A long, slim hydraulic cylinder lies in a notch in a cross web and tends to bow upwards when it pushes. This part closes the notch.

- Cylinder barrel: 75 mm in diameter, with its top 0.5 mm below the web's top edge.
- Web: 25 mm thick and 160 wide between two side walls. It has M10 threads, 22 deep, at 58 mm each side of the middle.
- Bolts: M10 × 35, with heads 6.4 mm high.
- Free height above the web: 45 mm.
- The cylinder pushes 28 kN. Take a twentieth of that, 1.4 kN, as the upward force.
- It must come off so that the cylinder can be lifted out.
- Two per machine, 80 a year, in wet rock dust.

A straight bar is enough here, because the barrel's top lies just below the web's edge. The bar then leaves 0.5 mm of play: the cylinder is free to settle but cannot bow.

I saw it from 30 × 15 mm S355 flat bar, 150 mm long, and drill two 11 mm holes 116 mm apart. There is no other machining. The length leaves 5 mm to each side wall.

With 15 mm of thickness, the M10 × 35 bolts reach 20 mm into threads that are 22 deep. Bar and bolt heads together stand 21.4 mm high, under half the free height.

As a beam between the bolts it sees 1.4 kN × 116 / 4 = 41 Nm, which is 36 MPa.

The model, in build123d:

```python
"""Cylinder strap."""

from build123d import *

FORE = (1, 0, 0)
LEFT = (0, 1, 0)
UP = (0, 0, 1)
CUT = Mode.SUBTRACT
CLEAR = {3: 3.4, 6: 6.6, 8: 9, 10: 11, 12: 13.5, 16: 17.5, 20: 22, 24: 26}
FLANGE_T = 15
STRAP_BOLT_Y = 58


def facing(at, way):
    """The place at a point whose z axis points that way."""
    way = Vector(way).normalized()
    return Plane(at, x_dir=way.cross(Vector(LEFT)) if way.X else FORE, z_dir=way).location


def drilled(d, depth, way, points):
    """Holes in the part in hand, from faces that look that way."""
    with Locations(*[facing(p, way) for p in points]):
        Cylinder(d / 2, depth, align=(Align.CENTER, Align.CENTER, Align.MAX), mode=CUT)


def block(x, y, z, r=0, mode=Mode.ADD):
    """A box between two values on each axis, with its upright edges rounded."""
    with BuildSketch(Plane.XY.offset(min(z))) as plan:
        with Locations((sum(x) / 2, sum(y) / 2)):
            RectangleRounded(abs(x[1] - x[0]), abs(y[1] - y[0]), r) if r else Rectangle(abs(x[1] - x[0]), abs(y[1] - y[0]))
    extrude(plan.sketch, amount=abs(z[1] - z[0]), mode=mode)


def both(size):
    return -size, size


with BuildPart() as p:
    block(both(15), both(STRAP_BOLT_Y + 17), (0, FLANGE_T))
    drilled(CLEAR[10], FLANGE_T, UP, [(0, y, FLANGE_T) for y in both(STRAP_BOLT_Y)])

result = p.part
```
